The upper arm of a small humanoid joins shoulder and elbow, and both motors of those joints ride in it. Datum: midway between the two shafts, x along the arm, z along the shafts from the bottom of the uncut servo case; mm.
- Two MG90S servos, shafts at x ±22 pointing to +z, long ends inward. Case 22.8 × 12.2, bottom cover removed: the rim is at z 5.5, and the servo's soldered board reaches down to z 1.3. Four 1.2 mm case screws come from below. The lead, 4 wide and 1.2 thick, leaves at the outer end, right under the rim, and is to be gripped there. Tab undersides are at z 18.5, their holes 19.3 from the shaft.
- Shoulder and forearm each grip a servo with a fork, inner faces at z −0.6 and 28.8. In line with each shaft the lower cheek turns on a 2.5 mm spacer that seats at z −1.8, under an M2×5 screw. A channel 7 wide, open to the rear, leads to that seat.
- A cable strap at mid-length on the rear: two M2 screws, 11 apart along z.
- Stall torque 210 N mm. 100 a year.

With its covers off, each servo needs a new bottom, so the spine is that bottom for both. It is a plate 57.6 mm long, 12.6 mm wide and 5.8 mm thick with two cups, each 4.5 mm deep. The case's own screws hold the servos down. The notches for the leads don't grip them yet: they are 1.3 mm deep and the leads 1.2 mm thick, so a tug on a lead reaches its soldered joints. The notches must be 1 mm deep, so that the servo's case squeezes the lead by 0.2 mm.

The inner tabs meet in the middle, on a block 10.2 mm long and 18.5 mm high. Their tips are 1.2 mm apart, so the shafts could hardly be closer. The strap's screws go into the rear of the same block.

The pivot screws can't reach into the cups, where the servo boards lie. Each bites a 2.5 mm brass insert that ends 0.3 mm below the cup's floor. The floor is only 1.3 mm thick, so a boss 6.4 mm across and 1.5 mm high holds the rest of the insert and runs in the fork's channel with 0.3 mm on each side.

The spine is printed in PETG lying on its front side, with support in the cups and under the bosses. The layers then run along the bosses' axes, so a side load doesn't peel them off.

The model, in CadQuery:

```python
"""Arm spine."""

import math
import cadquery as cq

SERVO_L = 22.8
SERVO_W = 12.2
TAB_Z = 18.5
NEAR = SERVO_W / 2
FAR = SERVO_L - NEAR
TAB_PITCH = 28
FAR_TAB = (FAR - NEAR + TAB_PITCH) / 2
COVER_H = 5.5
CASE_SCREWS = [(x, y) for x in (1.5 - NEAR, FAR - 1.5) for y in (4.1, -4.1)]
CASE_WALL = 1
CASE_CORNER = 3.6
LEAD_W, LEAD_T = 4, 1.2
FIT = 0.2
GAP = 0.3
LEAD_IN = 0.3
HEAD_PLAY = 0.1
CUP_FLOOR = CASE_WALL
CUP_CORNER = 1
INSERT_D, INSERT_L = 3, 2.5
IDLER_TOP = CUP_FLOOR - GAP
IDLER_SEAT = IDLER_TOP - INSERT_L
IDLER_BOSS_D, IDLER_BOSS_H = 6.4, 1.5
SPINE_BACK = IDLER_SEAT + IDLER_BOSS_H
SEAT = NEAR + FIT
SEAT_END = FAR + FIT
CUP_NEAR = NEAR + 0.7
PILOT = 1.6
TAB_PILOT = 1.6
CUP_CLEAR = 1.5
CASE_POCKET = 2.6
POCKET_H = 1
WALL = 2
UPPER_ARM = 44
STRAP_MID = 8.4
STRAP_PITCH = 11


def plane_at(z):
    return cq.Workplane("XY", origin=(0, 0, z))


def case_bore(grow=0):
    """The opening in the bottom of a servo's case, between its four screw posts."""
    mid = SERVO_L / 2 - NEAR
    a = SERVO_L / 2 - CASE_WALL + grow
    b = SERVO_W / 2 - CASE_WALL + grow
    c = CASE_CORNER + grow * (2 - math.sqrt(2))
    return [
        (mid + x, y)
        for x, y in (
            (a, c - b), (a, b - c), (a - c, b), (c - a, b),
            (-a, b - c), (-a, c - b), (c - a, -b), (a - c, -b),
        )
    ]


def servo_cup():
    """The flat-floored inside of the MG90S cover, with a notch that lets the lead out, four screw holes, and the idler's hole in its back."""
    floor = (
        plane_at(CUP_FLOOR).polyline(case_bore(-LEAD_IN)).close()
        .workplane(offset=LEAD_IN).polyline(case_bore()).close()
        .loft(ruled=True)
    )
    mouth = (
        plane_at(COVER_H - LEAD_IN).polyline(case_bore()).close()
        .workplane(offset=LEAD_IN).polyline(case_bore(LEAD_IN)).close()
        .loft(ruled=True)
    )
    notch = plane_at(COVER_H).center(-NEAR, 0).rect(2 * WALL, LEAD_W + 2 * FIT).extrude(-(LEAD_T + HEAD_PLAY))
    idler = plane_at(IDLER_SEAT).circle(INSERT_D / 2).extrude(CUP_FLOOR - IDLER_SEAT)
    pockets = plane_at(SPINE_BACK).pushPoints(CASE_SCREWS).circle(CASE_POCKET / 2).extrude(POCKET_H - SPINE_BACK)
    screws = plane_at(0).pushPoints(CASE_SCREWS).circle(CUP_CLEAR / 2).extrude(COVER_H)
    return (
        plane_at(CUP_FLOOR + LEAD_IN).polyline(case_bore()).close()
        .extrude(COVER_H - CUP_FLOOR - LEAD_IN)
        .union(floor)
        .union(mouth)
        .union(notch)
        .union(idler)
        .union(pockets)
        .union(screws)
    )


def make_arm_spine():
    half = UPPER_ARM / 2
    seat = plane_at(0).rect(2 * (half - SEAT_END), 2 * SEAT).extrude(TAB_Z)
    bosses = (
        plane_at(IDLER_SEAT)
        .pushPoints([(-half, 0), (half, 0)])
        .circle(IDLER_BOSS_D / 2)
        .extrude(IDLER_BOSS_H)
    )
    cup = servo_cup().translate((-half, 0, 0))

    spine = (
        plane_at(SPINE_BACK)
        .rect(2 * (half + CUP_NEAR), 2 * SEAT)
        .extrude(COVER_H - SPINE_BACK)
        .edges("|Z").fillet(CUP_CORNER)
        .union(seat)
        .union(bosses)
        .cut(cup)
        .cut(cup.rotate((0, 0, 0), (0, 0, 1), 180))
        .faces("<Z").edges().chamfer(FIT)
    )

    # servo tab screws
    spine = (
        spine.copyWorkplane(plane_at(TAB_Z))
        .pushPoints([(s * (half - FAR_TAB), 0) for s in (1, -1)])
        .hole(TAB_PILOT, 7)
        .faces(">Z").edges("%CIRCLE").chamfer(LEAD_IN)
    )

    # strap screws
    return (
        spine.copyWorkplane(cq.Workplane("ZX", origin=(0, SEAT, 0)))
        .pushPoints([(STRAP_MID + s * STRAP_PITCH / 2, 0) for s in (1, -1)])
        .hole(PILOT, 6)
        .faces(">Y").edges("%CIRCLE").chamfer(LEAD_IN)
    )


result = make_arm_spine()
```
